In the frame of a 20 t rail cart, I-shaped cross beams tie two longitudinal beams together, and this part is the top or bottom chord of such a cross beam. It is welded to the edge of a 12 mm upright web, 360 mm high, or 145 mm on a beam at the cart's end. Its ends butt against the 20 mm thick flanges of the longitudinal beams, 618 mm either side of the cart's centreline, and must lie level with them above and below. On some upper chords two deck plates meet over the web. The worst load is two 5 t feet side by side at mid-span, which bends the cross beam with 29 kNm. Make 320 a year.

A chord this short is not sized by strength. With the chords 380 mm apart, 29 kNm is a push or pull of 76 kN, and on 200 x 20 mm that is only 19 MPa. On the shallow end beam, with 165 mm between the chords, it is 44 MPa.

Thickness follows from the ends: 20 mm, so that the butt welds to the longitudinal flanges are flush and the deck lies flat across them. Length is the clear gap, 1,236 mm.

I make it 200 mm wide. That leaves 94 mm on each side of the web, so where two deck plates meet in the middle, both have a broad bed. There is also room to lay the web's fillet welds from either side.

The piece is a plain rectangle of S235 plate, laser cut without holes, so one part serves above and below and cannot be fitted the wrong way round.

The model, in CadQuery:

```python
"""Cross flange."""

import cadquery as cq

GAUGE = 1435
RAIL_HEAD = 51
RAIL_X = (GAUGE + RAIL_HEAD) / 2
BEAM_W = 250
FLANGE_T = 20
CROSS_W = 200
CROSS_L = 2 * RAIL_X - BEAM_W

result = cq.Workplane("XY").box(CROSS_L, CROSS_W, FLANGE_T)
```
